- Absorbs engine noise on the inside of a canopy door; two pads to a door, one above and one below the middle.
- Datum: the middle of the door's inner face.
- A cross stiffener and the latch fill the band within 60 of mid-height.
- Hinge plates reach in to 277 from the middle on one side.
- The door's rim is 480 above and below the middle and stands 38 high. Its side lips leave 604 between them.
- The pad must not stand out past the rim, or it would hold the door off its seal.
- Warm air with some oil mist; the pad carries only its own weight.
- 2,400 a year.

As much thick absorber as possible should go in, with no fitting work. I fill each free field with one plain block of acoustic foam, 540 × 390 × 35.

Half the width is 270, which clears the hinge plates by 7, and the block passes easily between the side lips. The field from stiffener to rim is 420 high; 390 leaves 30 to share between the two ends, so the pad can be placed by eye. At 35 thick it stays 3 below the rim, and the door still closes on its seal.

There are no cut-outs and no left or right, so the same block serves above and below and on doors hung either way. A band saw cuts it from slab. It is glued on, since foam this light needs no other hold.

The model, in OpenSCAD:

```openscad
// Door lining. Origin in the middle of the pad's glued face, which lies 262 above or below the middle of the door.

$fn = 96;

DOOR_D = 40;
PAD_W = 540;
PAD_H = 390;

w = PAD_W;
h = PAD_H;
t = DOOR_D - 5;

translate([-w / 2, -h / 2, 0])
    cube([w, h, t]);
```
